Robot tools are changed by hand, and each must return to the centre of the tool face. Design the centring piece that stays in the tool.

The robot's tool face has a 20 H7 recess, more than 20 mm deep. The tool is a 4 mm aluminium plate with a reamed 8 mm hole, lying flat on that face. On its other side lies a loose 3 mm disc with an 8.4 mm hole. A separate pin stops rotation and four M5 screws clamp the stack, so the piece sees no working load, only knocks while the tool is being fitted.

The space beyond the disc is free for 10 mm. 150 a year, used indoors.

Since the screws carry the load, this piece only has to fit well. The head is 19.98 mm, so in an H7 recess it has 0.02 to 0.041 mm of play: close, yet easy to enter by hand. It is 4 mm long with a 0.8 mm chamfer, which finds the recess and doesn't jam.

The shank is 8.03 mm over the plate's thickness, a 0.03 press fit, and the head's shoulder stops it flat against the plate. Beyond the plate the shank drops to 7.83 mm. That slimmer end goes through the hole first and keeps the spigot straight while it is pressed. It also keeps the loose disc roughly central, and ends 4 mm above it.

I turn it from 6061 bar, with head and shank in one chucking, because their common axis is the whole purpose of the part. Aluminium is hard enough, as nothing slides under load.

CAD program (CadQuery, mm):

```python
"""Tool spigot."""

import cadquery as cq

TIGHT = 0.01
TOOL_THICK = 4
TOOL_RECESS = 20
SPIGOT_SHANK = 8
SPIGOT_END = 11


def spigot_section():
    """Its head centres the tool in the flange's ISO 9409-1 recess; its shank is pressed into the tool plate."""
    head, shank = (TOOL_RECESS - 2 * TIGHT) / 2, (SPIGOT_SHANK + 3 * TIGHT) / 2
    return [(0, SPIGOT_END), (shank - 0.1, SPIGOT_END), (shank - 0.1, TOOL_THICK + 0.5), (shank, TOOL_THICK), (shank, 0), (head, 0), (head, -4), (0, -4)]


spigot = (
    cq.Workplane("XZ")
    .polyline(spigot_section())
    .close()
    .revolve(360, (0, 0, 0), (0, 1, 0))
    .faces(">Z")
    .edges()
    .chamfer(0.5)
    .faces("<Z")
    .edges()
    .chamfer(0.8)
)

result = spigot
```
